Fitters reach the two drives in a robot's shoulder housing through a slanted opening, which this lid closes against dust and splash. Take z upward along the base axis from the stand and y along the shoulder axis. Seen from the side, the opening's edge curves through (y, z) = (−94, 205), (−51, 241), (−14, 314) and (9, 440) mm. The lid continues the housing's rounded skin, 90 to 94 mm to each side of the middle, and leaves toward −y, 24° upward. Inside the housing, two pairs of ledges stand in from the side walls, to 69 and 76 mm from the middle. Their undersides lie 11 mm below the edge, measured against the way off from its points (−40, 257) and (−10, 330). A sponge strip 1.8 mm high seals the joint and wants a gap of 1.2 mm. It carries no load beyond a knock or a leaning hand, must come off without tools, and is needed 800 times a year.

No tools means no screws, so four snap hooks hold the lid, one for each ledge. That and the doubly curved skin point to moulding, and PC-ABS is tough enough for knocks and for hooks that bend.

The shell is 2.5 mm thick and follows the housing's skin. Its rim stops 0.6 mm short of the edge line; the housing stands back as much, which leaves the strip its 1.2 mm.

Each hook is 6 mm wide and 1.8 mm thick, with a 0.7 mm catch. Over about 12 mm of free length that bends the plastic by 1.5 × 1.8 × 0.7 / 12² = 1.3 %, which PC-ABS stands repeatedly. The back of each barb slopes at 60° to the pull, so that it lets go. Bending a hook takes 2300 × 6 × 1.8³ × 0.7 / (4 × 12³) = 8 N; with a friction of 0.3 the slope makes that 8 × (0.3 + 1.73) / (1 − 0.3 × 1.73) = 34 N of pull, or about 70 N for a pair. A smooth lid would give fingers no hold for this, as its sides slope away from the rim. So it has a finger lip at the middle of its upper rim, 40 mm wide, 2.5 mm thick and standing 8 mm up from the skin. The skin is nearly level there, so the lip stands across the pull: fingers behind it draw the lid toward −y and free the upper pair of hooks first, then the lower. Even 70 N at the lip's top edge bends its root with only 70 × 8 / (40 × 2.5² / 6) = 13 MPa, about a quarter of what PC-ABS bears. The hooks stand on ribs that run along the way off, so the mould can open in that direction, but for the barbs: each is undercut by 0.8 mm and needs a lifter in the mould. The finger lip needs none, as its back is flush with the rim's face, where the mould parts.

CAD program (build123d, mm):

```python
"""Shoulder cover. The outer corner of a link's skin."""

import math
from functools import cache
from types import SimpleNamespace as Sizes
from build123d import *

BASE_TOP = 126
SHOULDER_SIDE = 106
SHOULDER = Sizes(wall=5, rows=(
    (94, BASE_TOP, -94, BASE_TOP, 94, 0.5, 2), (94, 170, -94, 170, 94, 0.5, 2), (94, 215, -94, 235, 94, 0.5, 2), (94, 240, -94, 317, 94, 0.5, 2),
    (95, 252, -81, 400, 92, 0.53, 2), (98, 258, -32, 439, 90, 0.53, 2), (102, 260, 35, 440, 90, 0.5, 2), (SHOULDER_SIDE, 260, SHOULDER_SIDE, 440, 90, 0.5, 2)))
COVER_WALL, COVER_GAP = 2.5, 1.2
SHOULDER_COVER = Sizes(link=SHOULDER, seam=((-110, 199), (-84, 206), (-48, 238), (-11, 305), (2, 385), (12, 460)), off=156, hooks=(0.42, 0.72))
HOOK_W, HOOK_T, HOOK_L, CATCH, BARB, RAMP = 6, 1.8, 15, 11, 0.7, 0.4  # snap hooks; the barb's back slopes at 60 degrees to the pull, so that it lets go
LUG_CUTTER = 5
LIP_W, LIP_T, LIP_TOP = 40, 2.5, 446  # finger lip: width, thickness, and the height of its top, 8 mm over the skin


def polar(r, angle, z=0):
    return r * math.cos(math.radians(angle)), r * math.sin(math.radians(angle)), z


def blend(rows, u):
    """The row at u (0 to 1) of the cubic B-spline that the rows steer."""
    spans = len(rows) - 3
    knots = [0] * 3 + [k / spans for k in range(spans + 1)] + [1] * 3
    first = min(max(int(u * spans), 0), spans - 1)
    near = list(rows[first:first + 4])
    for level in (1, 2, 3):
        for j in range(3, level - 1, -1):
            t = (u - knots[first + j]) / (knots[first + j + 4 - level] - knots[first + j])
            near[j] = [a + (b - a) * t for a, b in zip(near[j - 1], near[j])]
    return near[3]


@cache
def station(rows, u, wall):
    """Inner edge, widest line, outer edge, half width and fullness at u, that far inside the skin."""
    def edges(row):
        inner, outer = Vector(0, *row[:2]), Vector(0, *row[2:4])
        return inner, inner + (outer - inner) * row[5], outer

    row, ahead = blend(rows, u), blend(rows, u + 1e-4)
    (inner, middle, outer), later = edges(row), edges(ahead)
    runs = [b - a for a, b in zip((inner, middle, outer), later)]
    inward = [run.cross(Vector(1, 0, 0)).normalized() for run in (runs[0], runs[2])]
    inward = [n * math.copysign(wall, n.dot(middle - edge)) for n, edge in zip(inward, (inner, outer))]
    inner, outer = inner + inward[0], outer + inward[1]
    across = (outer - inner).normalized()
    half = row[4] - wall * min(math.hypot(1, (ahead[4] - row[4]) / runs[1].length), 1.2)
    return inner, inner + across * (middle - inner).dot(across), outer, half, row[6]


def smooth_ring(points):
    """Control points of the closed curve through evenly turned points; through those of a circle it is that circle."""
    step = 2 * math.pi / len(points)
    handles = [(after - before) * (2 / 3 * math.tan(step / 4) / math.sin(step)) for before, after in zip(points[-1:] + points[:-1], points[1:] + points[:1])]
    return [q for k, p in enumerate(points) for q in (p - handles[k], p, p + handles[k])][1:] + [points[0] - handles[0], points[0]]


def lofted(spans):
    """A solid through closed curves. Each span is two of them for a straight run, or four for a cubic one."""
    arcs = range(0, len(spans[0][0]) - 1, 3)
    sides = [Face.make_bezier_surface([curve[k:k + 4] for curve in span]) for span in spans for k in arcs]
    ends = [Face(Wire([Edge.make_bezier(*curve[k:k + 4]) for k in arcs])) for curve in (spans[0][0], spans[-1][-1])]
    return Solid(Shell(sides + ends))


def section(inner, middle, outer, half, full):
    """A link's outline at one station."""
    turns = [polar(1, angle)[:2] for angle in range(0, 360, 30)]
    return smooth_ring([middle + (((inner if c > 0 else outer) - middle) * abs(c) + Vector(half * s, 0, 0)) * (abs(c) ** full + abs(s) ** full) ** (-1 / full) for c, s in turns])


@cache
def skin(rows, wall=0):
    """The solid that lies a wall's thickness inside a link's skin."""
    count = len(rows) - 3
    at = lambda k: section(*station(rows, k / count, wall))
    led = lambda k, way: [p + (a - b) * (way / 0.06) for p, a, b in zip(at(k), at(k + 0.01), at(k - 0.01))]
    return lofted([(at(k), led(k, 1), led(k + 1, -1), at(k + 1)) for k in range(count)])


def half_width(rows, point, wall=0):
    """How far to the side the skin lies at a point of the YZ plane; 0 outside it."""
    stations = [station(rows, k / 300, wall) for k in range(301)]
    offs = [(outer.Y - inner.Y) * (point.Z - inner.Z) - (outer.Z - inner.Z) * (point.Y - inner.Y) for inner, _, outer, _, _ in stations]
    for a, b, off_a, off_b in zip(stations, stations[1:], offs, offs[1:]):
        if off_a * off_b <= 0:
            inner, middle, outer, half, full = (p + (q - p) * (off_a / (off_a - off_b)) for p, q in zip(a, b))
            share = (point - middle).length / ((outer if (point - middle).dot(outer - middle) > 0 else inner) - middle).length
            if share < 1:
                return half * (1 - share ** full) ** (1 / full)
    return 0


def way_off(cover):
    return Vector(0, *polar(1, cover.off)[:2])


def on_seam(cover, u, lift=0):
    """A point of the seam as seen along X, lifted square to it toward the cover."""
    here, ahead = (Vector(0, *blend(cover.seam, v)) for v in (u, u + 1e-4))
    normal = (ahead - here).cross(Vector(1, 0, 0)).normalized()
    return here + normal * (lift if normal.dot(way_off(cover)) > 0 else -lift)


def beyond(cover, lift, reach=120):
    """All that lies on the cover's side of its seam."""
    line, far = [on_seam(cover, k / 20, lift) - Vector(reach, 0, 0) for k in range(21)], way_off(cover) * (reach + 80)
    side = Wire([Edge.make_spline(line), *Wire.make_polygon([line[-1], line[-1] + far, line[0] + far, line[0]], close=False).edges()])
    return Solid.extrude(Face(side), (2 * reach, 0, 0))


def hook_places(cover):
    """For each snap hook: a plane on the seam (x toward its lug, z the way off), the side of the link along y, and how far out it stands."""
    out, places = way_off(cover), []
    for u, other in (cover.hooks, cover.hooks[::-1]):
        at, chord = on_seam(cover, u), out.cross(Vector(1, 0, 0))
        toward = chord * math.copysign(1, chord.dot(on_seam(cover, other) - at))
        free = min(half_width(cover.link.rows, at + toward * a - out * b, cover.link.wall) for a in (-LUG_CUTTER, 0, 2) for b in (0, HOOK_L / 2, HOOK_L))
        places += [(Plane(at, toward, out), side, math.floor(free - LUG_CUTTER / 2 - 0.5)) for side in (1, -1)]
    return places


def across(plane, side, start):
    """A plane square to X at a hook: x toward the lug, y the way off."""
    return Plane(plane.origin + Vector(side * start, 0, 0), plane.x_dir, plane.x_dir.cross(plane.z_dir))


def hook_ribs(cover):
    """The ribs on which the snap hooks stand.."""
    with BuildPart() as ribs:
        for plane, side, reach in hook_places(cover):
            for height, draft in ((-4, 0), (86, 0.9)):
                with BuildSketch(plane.offset(height)):
                    with Locations(((BARB + 0.1 - HOOK_T) / 2, plane.y_dir.X * side * (reach - HOOK_W + 15))):
                        Rectangle(HOOK_T + BARB + 0.1 + 2 * draft, 30 + 2 * draft)
            loft()
    return ribs.part


def hooks(cover):
    with BuildPart() as blades:
        for plane, side, reach in hook_places(cover):
            with BuildSketch(across(plane, side, reach - HOOK_W)):
                with BuildLine():
                    Polyline((0, 4), (0, 0.06 - CATCH), (BARB + 0.1, -CATCH - RAMP), (BARB + 0.1, -CATCH - 1), (-0.3, -HOOK_L), (0.3 - HOOK_T, -HOOK_L), (-HOOK_T, 4), close=True)
                make_face()
            extrude(amount=HOOK_W, dir=(side, 0, 0))
    return blades.part


def cover_room(cover):
    with BuildPart() as room:
        add(skin(cover.link.rows, COVER_WALL))
        add(hook_ribs(cover), mode=Mode.SUBTRACT)
    return room.part


def finger_lip(cover):
    """A block at the middle of the upper rim. The cover's room and seam trim it, so that its back is flush with the rim's face."""
    with BuildPart() as lip:
        with BuildSketch(Plane.XZ):
            with Locations((0, LIP_TOP - 15)):
                RectangleRounded(LIP_W, 30, 4)
        extrude(amount=20, both=True)
        add(beyond(cover, COVER_GAP / 2 + LIP_T), mode=Mode.SUBTRACT)
    return lip.part


cover = SHOULDER_COVER

with BuildPart() as shell:
    add(skin(cover.link.rows))
    add(finger_lip(cover))
    add(cover_room(cover), mode=Mode.SUBTRACT)
    add(beyond(cover, COVER_GAP / 2), mode=Mode.INTERSECT)
    add(hooks(cover))

result = shell.part
```
